Design the output shaft of a wheelchair's gearbox. It carries the drive wheel outside the case and the last gear inside. Four are needed a year.

Along the shaft, from the inner bearing's inboard face: 6004 bearing (20 x 42 x 12) at 0 to 12; spacer to 14; gear with a 20 mm bore, 14 to 44; second 6004 at 72 to 84; a sleeve for the oil seal, bore 20, 84 to 96; wheel hub, bore 20, 96 to 140; a 6 mm washer and an M12 locknut, 14.4 high. Gear and hub have keyways for 6 mm keys. Both inner rings are pressed on; sleeve and hub must slide on by hand. Between 44 and 72 the case leaves a 44 mm bore.

The wheel's middle plane is at 131. Allow 1,500 N upward there on a bump, together with 75 N m of torque.

The worst bending is at the outer bearing, 53 mm from the wheel's plane: 80 N m on a 20 mm shaft is 101 MPa. Torque adds 48 MPa of shear, together about 131 MPa. Toughened 42CrMo4 takes that with plenty left for shocks and keyseats.

It is turned from bar, 163 mm long, and the seats are ground between centres. A 26 mm collar fills the gap from 44 to 72. The gear seats on one side of it and the outer bearing's inner ring on the other, and 26 mm is small enough to stay off the outer ring.

The bearing seats are 20.01 mm for a press fit; beyond the outer bearing the shaft drops to 19.98, so sleeve and hub slide. That part stops at 139, 1 mm short of the hub's face, so the nut clamps the hub and not the shaft. The keyseats are 3.5 mm deep, 28 mm long for the gear and 32 for the hub. An undercut lets the M12 thread run out.

CAD program (CadQuery, mm):

```python
"""Drive axle. Z runs outboard along it; the inner bearing's inboard face, the brief's zero, is at z = -48."""

import cadquery as cq

LID_Z = -36
BODY_Z = 24
GEAR_HUB = -4
SEAT_FIT, SLIP_FIT = 0.005, -0.01  # on a shaft's radius: m5, and a sliding fit
AXLE_D = 20
HUB_END = 92
AXLE_END = 115
KEYS = {"Gear key": (6, 28, AXLE_D, -19), "Hub key": (6, 32, AXLE_D, 70)}  # DIN 6885: width, length, shaft, place
KEY_DEPTH = {6: (3.5, 2.8)}
BEARINGS = {"6004": (20, 42, 12)}


def half(*corners):
    """Half the section of a turned piece, as (radius, z); a corner's third number is its chamfer."""
    points = []
    for before, (r, z, *edge), after in zip(corners[-1:] + corners, corners, corners[1:] + corners):
        here = cq.Vector(r, 0, z)
        if edge:
            for n in (before, after):
                p = here + (cq.Vector(n[0], 0, n[1]) - here).normalized() * edge[0]
                points.append((p.x, p.z))
        else:
            points.append((r, z))
    return cq.Workplane("XZ").polyline(points).close()


def keyseat(name):
    width, length, shaft, z = KEYS[name]
    floor = cq.Plane(origin=(shaft / 2 - KEY_DEPTH[width][0], 0, z), xDir=(0, 0, 1), normal=(1, 0, 0))
    return cq.Workplane(floor).slot2D(length, width)


r, slip, w = AXLE_D / 2 + SEAT_FIT, AXLE_D / 2 + SLIP_FIT, BEARINGS["6004"][2]
part = half(
    (0, LID_Z - w), (r, LID_Z - w, 0.5), (r, GEAR_HUB), (13, GEAR_HUB, 0.3), (13, BODY_Z, 0.3), (r, BODY_Z),
    (r, BODY_Z + w), (slip, BODY_Z + w), (slip, HUB_END - 1, 0.5), (4.7, HUB_END - 1), (4.7, HUB_END + 2),
    (6, HUB_END + 2), (6, AXLE_END, 1.2), (0, AXLE_END),
).revolve(360, (0, 0, 0), (0, 1, 0))
for key in ("Gear key", "Hub key"):
    part = part.cut(keyseat(key).extrude(6))

result = part
```
